- Holds an obstacle sensor in a window at the end of a rail cart.
- Datum: the middle of the window's sill, on the outer face of a 3 mm panel. The window is 90 wide and 60 high.
- Two M5 threads in the panel, 20 mm either side of the middle and 10 mm below the sill. The bracket must come off from outside.
- Sensor: 50 x 50 mm, 26 high, 90 g. Two M4 screws pass down through it, 36 mm apart and 10 mm behind its middle.
- It must look 20° toward the track's middle: to one side in left-hand windows, to the other in right-hand ones. It may stand out of the panel by 5 mm at most.
- Dust and vibration; 240 a year, with one part number for both hands.

The sensor weighs little, so the bracket is 2 mm DC01 sheet with one fold, laser-cut and zinc plated. No tool is needed beyond the press brake.

A flange hangs outside the panel and takes the two M5 screws. From its top a shelf runs 64 mm in through the window, 15 mm above the sill. That leaves 45 mm of height for a 26 mm sensor. The part is 70 mm wide: a sensor turned by 20° spans 64 mm, and the window leaves 10 mm on either side.

To serve both hands, the shelf has two pairs of 4.5 mm holes. One pair turns the sensor 20° to the left and the other 20° to the right, both about a point 29 mm behind the panel's face. The sensor's leading corner then stands out 3 mm.

CAD program (build123d, mm):

```python
"""Sensor bracket. One pair of holes toes the sensor in on the left corner, the other on the right."""

from build123d import *

BRACKET_T, SHELF_RISE, BRACKET_DROP, BRACKET_SCREW = 2, 15, 20, -10
SENSOR_BRACKET = (70, 64, 40)
SENSOR_Y = 29
SENSOR_TOE, SENSOR_HOLES = 20, [(-18, 10), (18, 10)]  # each sensor is turned so far toward the middle of the track
CLEAR = {3: 3.4, 4: 4.5, 5: 5.5, 6: 6.6, 8: 9, 10: 11, 12: 13.5, 14: 16, 16: 17.5, 20: 22, 24: 26}
CUT, SIDES, ORIGIN = Mode.SUBTRACT, (-1, 1), ((0, 0),)
ALONG_Y = Plane(origin=(0, 0, 0), x_dir=(0, 0, 1), z_dir=(0, 1, 0))  # places are (z, x)


def boss(d, z0, z1, places=ORIGIN, plane=Plane.XY, mode=Mode.ADD):
    with Locations(*[plane.location * Pos(u, v, (z0 + z1) / 2) for u, v in places]):
        Cylinder(d / 2, abs(z1 - z0), mode=mode)


def bore(d, z0, z1, places=ORIGIN, plane=Plane.XY):
    boss(d, z0, z1, places, plane, CUT)


def outline(points, plane=Plane.XZ):
    """A sketch through corners (u, v), or (u, v, radius) where one is rounded."""
    with BuildSketch(plane) as s:
        Polygon(*[p[:2] for p in points], align=None)
        for u, v, r in (p for p in points if len(p) == 3):
            fillet(s.vertices().sort_by_distance((u, v, 0))[0], r)
    return s.sketch


def window_bracket(size, holes):
    """The origin is on the panel's outer face at the window's sill; the shelf runs in along y."""
    (width, depth, pitch), t = size, BRACKET_T
    with BuildPart() as p:
        extrude(outline([(0, -BRACKET_DROP), (0, SHELF_RISE - t, t), (depth, SHELF_RISE - t), (depth, SHELF_RISE), (-t, SHELF_RISE, 2 * t), (-t, -BRACKET_DROP)], Plane.YZ), width / 2, both=True)
        bore(CLEAR[5], -t, 0, [(BRACKET_SCREW, side * pitch / 2) for side in SIDES], ALONG_Y)
        bore(CLEAR[4], SHELF_RISE - t, SHELF_RISE, holes)
    return p.part


holes = [Vector(place).rotate(Axis.Z, side * SENSOR_TOE) for side in SIDES for place in SENSOR_HOLES]

result = window_bracket(SENSOR_BRACKET, [(hole.X, SENSOR_Y + hole.Y) for hole in holes])
```
